A camera mount tilts between two upright side plates of laminate. At four places a screw clamps a side plate against a metal bar, and the plate must turn or slide there once the screw is loosened. This part goes between screw and plate.

- Side plate: 3 mm thick, with a round hole or an arc slot, both 5.2 mm wide.
- Screw: M3 button head, 5.7 mm across, tightened to about 1 kN.
- The joint must hold up to 46 N sideways by friction, and still guide the plate when loose.
- It is loosened on every shoot, and the laminate must not wear.
- 600 a year.

A bare M3 screw would rattle in a 5.2 mm slot and its head would barely bridge it. A flanged bush solves both, turned from aluminium in one chucking.

The spigot is 5 mm across, so it slides with 0.2 mm of play and keeps the thread off the laminate. It is 2.5 mm long, half a millimetre less than the plate's thickness. It therefore never bottoms on the bar, and the screw's whole force squeezes the plate. If it were 3 mm or longer, the joint would stay loose.

The flange is 10 mm across and 1.5 mm thick. Over a slot it still bears on about 29 mm², or 35 MPa at 1 kN. Even one face with a friction of 0.15 holds 150 N against the 46 N asked. The bore is 3.2 mm, and a small chamfer leads the spigot in.

The model, in FreeCAD:

```python
"""Tilt bush. The flange stands on z = 0; the spigot is shorter than the side plate is thick, so that the screw squeezes the plate."""

import FreeCAD as App
import Part
from FreeCAD import Vector

M3_CLEAR = 3.2
BUSH_D = 5
BUSH_L = 2.5
BUSH_FLANGE = 10
BUSH_T = 1.5


def section(points):
    """Half the section of a turned piece, from corners (radius, z)."""
    corners = [Vector(r, 0, z) for r, z in points]
    return Part.Face(Part.makePolygon(corners + corners[:1]))


bore, spigot, flange = M3_CLEAR / 2, BUSH_D / 2, BUSH_FLANGE / 2
profile = section([(bore, -BUSH_L), (spigot - 0.2, -BUSH_L), (spigot, -BUSH_L + 0.2), (spigot, 0), (flange, 0), (flange, BUSH_T), (bore, BUSH_T)])
bush = profile.revolve(Vector(0, 0, 0), Vector(0, 0, 1), 360)

result = bush
Part.show(result)
```
